A table-top robot stands on two levels joined by six posts. This is the lower one, which ties the posts together and carries the feet. Three are needed a year.

Measured from the centre, in mm:
- Posts with M3 threads end on its top face at radius 87, every 60 degrees from 0. Their screws come from below, with heads and washers 3.5 high.
- Stick-on rubber feet, 10 across and 5 high, go under it at radius 77 on the same lines.
- A hexagonal circuit board, 60 across flats, hangs above the centre with its plugs facing down. They must come off by hand with the base assembled.
- Six M3 socket screws hold motor brackets on the upper deck and are tightened from below with a 2.5 key. They lie at radius 40.2 and 80.5; the outer three are 23.4 degrees anticlockwise from 30, 150 and 270 degrees.
- A hand leaning on the robot puts 100 N through the posts.

The load is light: 17 N from each post reaches a foot only 10 mm further in, a moment of 170 N mm. On some 20 mm of width, 5 mm sheet sees about 2 MPa. What shapes the piece is access from below.

I make it a hexagonal ring, 160 mm across flats outside and 117 mm inside. A hand reaches the plugs through the opening, and the inner deck screws lie within it too. The outer three would be hidden by the band, which is 21.5 mm wide, so each gets a 7 mm hole for the key. About 2.6 mm of sheet stays between that hole and the edge.

Laser-cut acrylic suits a flat piece with no tooling behind it. The post holes are 3.6 mm for M3. The inner corners are rounded to 3 mm, since a sharp inside corner is where acrylic starts to crack.

CAD program (build123d, mm):

```python
"""Lower ring."""

import math
from build123d import *

M3_CUT = 3.6                          # clearance hole in the acrylic
LEGS = (150, 270, 30)                 # the ways in which the three arms point
SHEET_T = 5
DECK_AF, DECK_CORNER_R = 160, 2
RING_OPENING_AF, RING_CORNER_R = 117, 3
CORNER_CIRCLE_R = 87
ACCESS_D = 7                          # lets a key through the ring to each outer bracket screw
SERVO_L = 40.4
SERVO_AXIS = 10.1                     # output's axis from the nearer end
SERVO_MID = SERVO_AXIS - SERVO_L / 2
EAR_PITCH = 49.5
EAR_Y = 19.5                          # the ears' underside from the arm's plane
FOOT_HOLE = 12.5                      # from the face that bears on the ear
SHOULDER_R = 39
BRACKET_XS = [SHOULDER_R - SERVO_MID + side * EAR_PITCH / 2 for side in (-1, 1)]


def polar(r, angle):
    return r * math.cos(math.radians(angle)), r * math.sin(math.radians(angle))


def turned(angle, x, y, z=0):
    """A point or way of the leg at that angle, in the robot's frame."""
    return Vector(x, y, z).rotate(Axis.Z, angle)


def hexagon(across_flats, corner_r=0):
    with BuildSketch(mode=Mode.PRIVATE) as outline:
        RegularPolygon(across_flats / 2, 6, major_radius=False)
        if corner_r:
            fillet(outline.vertices(), corner_r)
    return outline.sketch


CORNERS = [polar(CORNER_CIRCLE_R, 60 * k) for k in range(6)]
FOOT_HOLES = [[tuple(turned(leg, x, EAR_Y + FOOT_HOLE))[:2] for leg in LEGS] for x in BRACKET_XS]    # inner, outer

with BuildPart() as ring:
    with BuildSketch():
        add(hexagon(DECK_AF, DECK_CORNER_R))
        add(hexagon(RING_OPENING_AF, RING_CORNER_R), mode=Mode.SUBTRACT)
        with Locations(*CORNERS):
            Circle(M3_CUT / 2, mode=Mode.SUBTRACT)
        with Locations(*FOOT_HOLES[1]):
            Circle(ACCESS_D / 2, mode=Mode.SUBTRACT)
    extrude(amount=SHEET_T)

result = ring.part
```
